Two of these hold a pressure tube up against its saddles inside an underwater vehicle. The tube is 228.6 mm across, anodised, and lies on a 1 mm rubber liner round its lower half. Measured from the tube's axis, each saddle's two feet face down at 60 mm above it and reach out to 142 mm on either side; each has an M6 thread at 132 mm, and the saddle is 40 mm wide along the tube. Tube and contents weigh 54 kg in air, and a rough landing on a trailer can multiply that by five. The hull leaves 147 mm to each side of the axis and 145 mm below it. Everything is flooded with sea water. Ten a year are needed.

Five times 54 kg on four legs is about 660 N a leg, so the bolts should draw each leg to 700 N beforehand. The weight lies nearer the front strap, whose legs then see almost 800 N, so in the worst jolt the tube may briefly lift off there.

A band of 316 is enough: laser-cut from 4 mm sheet, 40 mm wide like the saddle, rolled to an inner radius of 115.3 mm over the liner and bent out into two ears. The pull in the band is only 4 MPa. The ears decide the thickness, because each bolt stands 14.7 mm outside the leg's middle: 700 × 14.7 / 107 = 96 MPa.

The ears stop 1.5 mm short of the saddle's feet, so the bolts tighten the band and don't just close on the saddle. Their bends have a 4 mm inside radius, equal to the sheet. The 6.6 mm bolt holes are drilled after forming, which keeps them in line with the threads.

The part in build123d (millimetres):

```python
"""Strap."""

import math
from build123d import *

TUBE_Z = 210
TUBE_D = 228.6
SADDLE_HALF = 142
SADDLE_Z = 270
STRAP_T, STRAP_R, STRAP_W, STRAP_GAP, STRAP_BOLT_Y, LINER_T = 4, 4, 40, 1.5, 132, 1  # the bolts draw each leg to 700 N: 100 MPa in its ear


def tan(a):
    return math.tan(math.radians(a))


def outline(corners, inset=0):
    """A face through corners (u, v, radius)."""
    with BuildSketch(mode=Mode.PRIVATE) as sketch:
        turn = sum(a[0] * b[1] - a[1] * b[0] for a, b in zip(corners, corners[1:] + corners[:1]))
        Polygon(*[c[:2] for c in (corners if turn > 0 else corners[::-1])], align=None)
        for u, v, *radius in corners:
            if radius and radius[0]:
                fillet(sketch.vertices().sort_by_distance((u, v, 0))[0], radius[0])
        if inset:
            offset(amount=-inset)
    return sketch.sketch.face()


def seat(origin, up):
    """A place whose z points up from a face."""
    return Plane(origin, z_dir=up).location


CLEAR = {3: 3.4, 4: 4.5, 5: 5.5, 6: 6.6, 8: 9}
Y = Vector(0, 1, 0)


def bore(at, along, d, depth, **more):
    """A drilled hole, depth to its full diameter. more: sink (countersink's diameter), flat (no point), ream, through."""
    return {"at": Vector(at), "along": Vector(along).normalized(), "d": d, "depth": depth, **more}


def drills(holes):
    """What the holes take away."""
    cutters = []
    for h in holes:
        r, over = h["d"] / 2, 2 if h.get("through") else 0
        mouth = h.get("tap", h["d"]) / 2
        sink = h.get("sink", 0) / 2
        side = [(sink, -over), (sink, 0), (mouth, sink - mouth)][not over:] if sink else [(mouth, -over)]
        if "tap" in h:
            side += [(mouth, h["thread"] + over)] + [(r, h["thread"]), (r, h["depth"])] * (not over)
        else:
            side += [(r, h["depth"] + over)]
        tip = h["depth"] + (over or (0 if h.get("flat") else r / tan(59)))
        section = Face(Wire.make_polygon([(u, 0, v) for u, v in [(0, -over), *side, (0, tip)]]))
        cutters.append(seat(h["at"], h["along"]) * Solid.revolve(section, 360, Axis.Z))
    return cutters


SADDLE_FOOT = SADDLE_Z - TUBE_Z
STRAP_EAR = SADDLE_FOOT - STRAP_GAP
STRAP_IN = TUBE_D / 2 + LINER_T
STRAP_HOLES = [bore((side * STRAP_BOLT_Y, STRAP_EAR, 0), -Y, CLEAR[6], STRAP_T, through=True) for side in (-1, 1)]

r, t = STRAP_IN, STRAP_T
with BuildPart() as strap:
    with BuildSketch():
        add(outline([(r, 0), (r + t, 0), (r + t, STRAP_EAR - t, STRAP_R), (SADDLE_HALF, STRAP_EAR - t), (SADDLE_HALF, STRAP_EAR), (r, STRAP_EAR, STRAP_R + t)]))
        mirror(about=Plane.YZ)
        with BuildSketch(mode=Mode.ADD):
            Circle(r + t)
            Circle(r, mode=Mode.SUBTRACT)
            split(bisect_by=Plane.XZ)
    extrude(amount=STRAP_W / 2, both=True)
    add(drills(STRAP_HOLES), mode=Mode.SUBTRACT)

result = strap.part
```
